This is the work table of a tilting and turning positioner, 120 a year. Work has bases up to 900 mm across, held by M16 hammer-head bolts dropped in from above. The load is 600 kg, centred up to 200 mm above the face and 200 mm off the axis, at any tilt.

From the table's axis: below, a spindle flange 200 mm across with an 80 mm pilot, 8 mm high, and eight M12 screws on radius 80. A ring gear hangs on eight spacers on radius 220, each with a 19.94 mm spigot 4.5 mm long, and M12 screws that come from below. Two skirts are welded to the underside: one 980 mm across, 10 mm thick and 20 mm high, and one 504 mm across, 6 mm thick and 18 mm high, which keeps spatter out of the gears. A chuck is bolted on top with four M16 screws on radius 170, and its 79.92 mm pilot reaches 10 mm down into the centre bore. Nothing may stand above the face. Fixed posts come within 728 mm of the axis. Up to 600 A of welding current enters by the face, amid spatter.

A welded-on clamp rail or a casting would gain little here; a flat plate in S355 does it, laser-cut with its slots, then ground and machined once its skirts are welded on, so that the heat cannot warp the finished face.

It is 1,000 mm across. Four slots, 18 mm wide, run from radius 265 to 450 mm, so bolts can stand out to radius 441 mm, just inside the edge of a 900 mm base. The face stays bare, to pass the current.

Thickness is settled at the spindle flange's edge. The worst tilt gives 5.89 × 0.2 × √2 = 1.67 kN m there; spread round a radius of 100 mm, that is about 84 MPa in 19.5 mm. A 10 mm plate would see over 300 MPa.

The spindle's screws are counterbored 12.5 mm, which hides their heads and leaves 7 mm under them. For the ring gear there are M12 threads, with 20 mm seats 5 mm deep on the underside. The centre bore is 80 H7.

The part in build123d (millimetres):

```python
"""Table."""

import math
from collections import namedtuple
from build123d import *

LOW = (Align.CENTER, Align.CENTER, Align.MIN)
LEAD_IN = 0.5
Thread = namedtuple("Thread", "pitch clear head sink key")
METRIC = {4: Thread(0.7, 4.5, 7, 8, 3), 5: Thread(0.8, 5.5, 8.5, 10, 4), 6: Thread(1, 6.6, 10, 11, 5), 8: Thread(1.25, 9, 13, 15, 6),
          10: Thread(1.5, 11, 16, 18, 8), 12: Thread(1.75, 13.5, 18, 20, 10), 16: Thread(2, 17.5, 24, 26, 14), 24: Thread(3, 26, 36, 40, 19)}
TABLE_D = 1000
TABLE_T = 19.5
TABLE_BORE = 80
SPINDLE_SCREWS = 80
RING_BOLTS = 220
RING_SEAT = 20
RING_SEAT_L = 5
SLOT_W, SLOT_FROM, SLOT_TO = 18, 265, 450  # for M16 hammer-head bolts, DIN 261, which go in from above; 20 is free under the slots all round
CHUCK_BOLTS = 170


def polar(radius, angle):
    return radius * math.cos(math.radians(angle)), radius * math.sin(math.radians(angle))


def circle_of(radius, count, first=0):
    return [Pos(*polar(radius, first + 360 * k / count)) for k in range(count)]


def revolved(*points):
    with BuildPart() as solid:
        with BuildSketch(Plane.XZ):
            Polygon(*points, align=None)
        revolve(axis=Axis.Z)
    return solid.part


def head_depth(m):
    return m + 0.5


def counterbored(m, through, sunk=None):
    sunk, size = sunk or head_depth(m), METRIC[m]
    return revolved((0, -through), (size.clear / 2, -through), (size.clear / 2, -sunk), (size.sink / 2, -sunk), (size.sink / 2, 0), (0, 0))


def seat(d, depth):
    """A fitted bore that goes down from z = 0, with its lead-in."""
    return revolved((0, -depth), (d / 2, -depth), (d / 2, -LEAD_IN), (d / 2 + LEAD_IN, 0), (0, 0))


RING_PLACES = circle_of(RING_BOLTS, 8, 22.5)

with BuildPart() as table:
    Cylinder(TABLE_D / 2, TABLE_T, align=LOW)
    with BuildSketch():
        with PolarLocations((SLOT_FROM + SLOT_TO) / 2, 4):
            SlotOverall(SLOT_TO - SLOT_FROM, SLOT_W)
    extrude(amount=TABLE_T, mode=Mode.SUBTRACT)
    with PolarLocations(CHUCK_BOLTS, 4):
        Hole(16 / 2)  # M16, for the chuck
    with Locations((0, 0, TABLE_T)):
        add(seat(TABLE_BORE, TABLE_T), mode=Mode.SUBTRACT)  # 80 H7
        with PolarLocations(SPINDLE_SCREWS, 8, 22.5):
            add(counterbored(12, TABLE_T), mode=Mode.SUBTRACT)
    with Locations([p * Rot(180, 0, 0) for p in RING_PLACES]):
        Hole(12 / 2)  # M12
        add(seat(RING_SEAT, RING_SEAT_L), mode=Mode.SUBTRACT)

result = table.part
```
